We need the body of a sanitary relief valve, in which product turns from the vertical axis to a side outlet. Datum is the point where the two axes cross.

Joint faces lie 37 above and below it. At each end a neighbour enters with a 75.9 mm register, then a 71.6 mm spigot that ends 12.5 from the face. The upper register is a collar that rests 3 deep; the lower is 2.8 long. Each spigot carries a 3 mm O-ring on a 67.2 mm root, centred 10.4 from the face, to be squeezed by a fifth.

Clamps with 15 degree flanks grip flanges 94 across and 2 thick at the rim. Outside 83 mm diameter they take up 8.5 from each joint face; their rivet heads reach 9.5 at the hinge, on the outlet's side, and 11.5 at the bolt opposite.

The outlet is 53 x 1.5 tube, cut to end 90 from the axis. A 70 mm plug goes in from the top.

Inside: 10 bar, steam at 140 °C, no pockets. Yearly need: 1,000.

A ball suits the outlet: a tube meets it in a flat circle, so a square-ended tube fits and the outer seam lies in one plane. The tube sits on a flat milled 40 mm from the axis.

The ball is 98 mm outside with a 3 mm wall, turned inside and out from 316 stainless hollow bar. At 10 bar the wall sees 1 x 46 / (2 x 3) = 8 MPa, more beside the outlet hole.

Each end has a 76 mm register, 3 deep, and a 72 mm sealing bore that leaves 2.4 mm for the O-ring. A cone, 0.7 mm a side over 2 mm, leads the ring in. Welding pulls the ball out of round, so these bores are finished afterwards, in one set-up for each end. The 72 mm bore also lets the 70 mm plug through.

Past each sealing bore the inside opens along a slope, so no flat ledge holds product at the lower end. The neck is 80 mm across and clears the clamps.

The model, in FreeCAD:

```python
"""Housing."""

from math import radians, sin, sqrt, tan

import FreeCAD as App
import Part
from FreeCAD import Vector

FIT = 0.1
LEAD_IN = (0.7, 2)
TUBE_R, TUBE_BORE_R = 53 / 2, 50 / 2  # DIN 11850 DN 50
FLANGE_R, FLANGE_T, FLANGE_TAPER = 47, 2, 15
NECK_R, BORE_R, REGISTER_R, REGISTER_H = 40, 36, 38, 3
LEDGE_AT = 11.7
HOUSING_H, BALL_R, BALL_WALL, LEDGE_H = 74, 49, 3, 3.5
STUB_SEAT = 40
NECK_FILLET, EDGE_FILLET = 1, 0.5


def flank(r):
    """A clamp flange's thickness at radius r."""
    return FLANGE_T + (FLANGE_R - r) * tan(radians(FLANGE_TAPER))


def rounded(before, corner, after, r):
    """Start, middle and end of the arc of radius r that rounds a corner."""
    u, v = (before - corner).normalize(), (after - corner).normalize()
    half_angle = u.getAngle(v) / 2
    bisector = (u + v).normalize()
    setback = r / tan(half_angle)
    middle = corner + bisector * (r / sin(half_angle) - r)
    return corner + u * setback, middle, corner + v * setback


face, inner = HOUSING_H / 2, BALL_R - BALL_WALL
ledge = face - LEDGE_AT
ledge_end = Vector(sqrt(inner**2 - (ledge - LEDGE_H) ** 2), 0, ledge - LEDGE_H)

# fillet between ball and neck
centre_r = NECK_R + NECK_FILLET
centre = Vector(centre_r, 0, sqrt((BALL_R + NECK_FILLET) ** 2 - centre_r**2))
ball_end = centre * (BALL_R / (BALL_R + NECK_FILLET))
neck_start = centre - Vector(NECK_FILLET, 0, 0)
middle = centre + (ball_end + neck_start - centre * 2).normalize() * NECK_FILLET

# radius, height and fillet of each corner from the neck to the ledge
outline = [
    (NECK_R, face - flank(NECK_R), NECK_FILLET),
    (FLANGE_R, face - FLANGE_T, EDGE_FILLET),
    (FLANGE_R, face, 0),
    (REGISTER_R, face, EDGE_FILLET),
    (REGISTER_R, face - REGISTER_H, 0),
    (BORE_R + LEAD_IN[0], face - REGISTER_H, 0),
    (BORE_R, face - REGISTER_H - LEAD_IN[1], 0),
    (BORE_R, ledge, 0),
]
corners = [Vector(r, 0, z) for r, z, _ in outline] + [ledge_end]

upper = [Part.Arc(ball_end, middle, neck_start).toShape()]
last = neck_start
for (_, _, fillet), corner, after in zip(outline, corners, corners[1:]):
    if fillet:
        start, middle, end = rounded(last, corner, after, fillet)
        upper.append(Part.LineSegment(last, start).toShape())
        upper.append(Part.Arc(start, middle, end).toShape())
        last = end
    else:
        upper.append(Part.LineSegment(last, corner).toShape())
        last = corner
upper.append(Part.LineSegment(last, ledge_end).toShape())

lower = [edge.mirror(Vector(0, 0, 0), Vector(0, 0, 1)) for edge in reversed(upper)]
ball_outside, ball_inside = [
    Part.Arc(Vector(p.x, 0, -p.z), Vector(r, 0, 0), p).toShape()
    for p, r in ((ball_end, BALL_R), (ledge_end, inner))
]
section = Part.Face(Part.Wire(upper + [ball_inside] + lower + [ball_outside]))

housing = section.revolve(Vector(0, 0, 0), Vector(0, 0, 1), 360)
housing = housing.cut(Part.makeCylinder(TUBE_BORE_R, 2 * BALL_R, Vector(0, 0, 0), Vector(1, 0, 0)))
# seat of the stub
housing = housing.cut(Part.makeCylinder(TUBE_R + FIT / 2, BALL_R, Vector(STUB_SEAT, 0, 0), Vector(1, 0, 0)))

result = housing
Part.show(result)
```
